We need the first reduction wheel of a micro servo: a 9-tooth brass motor pinion of module 0.2 (20°, shifted outward by half a module), 5.6 mm away, drives it at about 5.2:1 and up to 5,200 rpm, with 6 mN m on the wheel at stall. It must be fast on a brass pinion of 8 teeth, module 0.3, root 1.95 mm, whose teeth are turned down to 2.7 mm over the lowest 1.2 mm, with full teeth above as a shoulder, and whose running bore must not close. There is room for 9.9 mm across and 1.7 mm in height, greased; hobs finer than module 0.3 are not available, and the yearly number is 100,000.

Two axes 5.6 mm apart at module 0.2 share 56 teeth, so this wheel has 47 and the ratio is 5.2:1. Shifted inward to suit the pinion, it is 9.6 mm over the tips.

The tooth force is only 6 / 4.7 = 1.3 N. I estimate about 40 MPa at the root of a 1.2 mm face, which acetal stands for the short time of a stall. It is also quiet at this speed. Injection moulding gives the fine teeth and the bore in one shot, which gets round the missing hob.

The bore has a straight slot for each of the pinion's eight turned-down teeth. The slots are 0.03 mm narrower than the teeth and grip their flanks, but clear their tips and roots by 0.1 mm. So the teeth carry the torque, and nothing squeezes the pinion's bore. A conical mouth on the upper side leads the pinion in, and the wheel is pushed up to the shoulder.

CAD program (CadQuery, mm):

```python
"""Wheel 1."""

import math
import cadquery as cq

LEAD_IN = 0.3
WHEEL_1 = (0.2, 47, -0.5, 1)
PINION = (0.3, 8, 0.5, 0.9)
PRESSURE_ANGLE, BACKLASH, TIP_ROOM = 20, 0.015, 0.25
FACE_1 = 1.2
SEAT_HIGH, SEAT_ROOM, SEAT_MOUTH, PRESS = 0.375, 0.1, 0.2, 0.03


def polar(radius, degrees):
    return radius * math.cos(math.radians(degrees)), radius * math.sin(math.radians(degrees))


def tip_d(gear):
    module, teeth, shift, addendum = gear
    return module * (teeth + 2 * shift + 2 * addendum)


def root_d(gear):
    module, teeth, shift, _ = gear
    return module * (teeth + 2 * shift - 2 * (1 + TIP_ROOM))


def half_tooth(gear, radius):
    """Half the angle that an involute tooth covers at that radius."""
    module, teeth, shift, _ = gear
    pressure, pitch = math.radians(PRESSURE_ANGLE), module * teeth / 2
    thick = module * (math.pi / 2 + 2 * shift * math.tan(pressure)) - BACKLASH
    here = math.acos(min(pitch * math.cos(pressure) / radius, 1))
    return math.degrees(thick / (2 * pitch) + math.tan(pressure) - pressure - math.tan(here) + here)


def flank_radii(gear):
    """Steps along a flank, from the rounded root to the tip."""
    foot, tip = root_d(gear) / 2 + TIP_ROOM * gear[0], tip_d(gear) / 2
    return [foot + (tip - foot) * k / 5 for k in range(6)]


def gear_outline(gear):
    """A spur gear's section, with a tooth on +x."""
    radii, pitch = flank_radii(gear), 360 / gear[1]
    outline = cq.Workplane("XY").moveTo(*polar(radii[0], -half_tooth(gear, radii[0])))
    for k in range(gear[1]):
        rising, falling, following = (
            [polar(r, n * pitch + side * half_tooth(gear, r)) for r in radii]
            for n, side in ((k, -1), (k, 1), (k + 1, -1))
        )
        outline = (
            outline.spline(rising[1:], includeCurrent=True)
            .threePointArc(polar(radii[-1], k * pitch), falling[-1])
            .spline(falling[-2::-1], includeCurrent=True)
            .threePointArc(polar(root_d(gear) / 2, (k + 0.5) * pitch), following[0])
        )
    return outline.close()


def seat_d(gear):
    """What a pinion's teeth are turned down to."""
    return root_d(gear) + 2 * SEAT_HIGH


def seat_bore(gear):
    """The least diameter in the wheel that sits on that pinion."""
    return root_d(gear) + 2 * SEAT_ROOM


def seat_corners(gear):
    """The splined bore of the wheel that sits on that pinion: a straight slot for each tooth, narrower than it by PRESS."""
    module, teeth = gear[:2]
    pitch, inner, outer = module * teeth / 2, seat_bore(gear) / 2, seat_d(gear) / 2 + SEAT_ROOM
    half_slot = polar(pitch, half_tooth(gear, pitch))[1] - PRESS / 2
    slot = ((inner, -1), (outer, -1), (outer, 1), (inner, 1))
    return [polar(r, 360 * k / teeth + side * math.degrees(math.asin(half_slot / r))) for k in range(teeth) for r, side in slot]


gear = WHEEL_1
face = FACE_1
seat = PINION

mouth = seat_bore(seat) / 2 + SEAT_MOUTH
lead_in = cq.Solid.makeCone(mouth - LEAD_IN, mouth, LEAD_IN, pnt=cq.Vector(0, 0, face - LEAD_IN))

result = (
    gear_outline(gear)
    .polyline(seat_corners(seat))
    .close()
    .extrude(face)
    .cut(cq.Workplane(obj=lead_in))
)
```
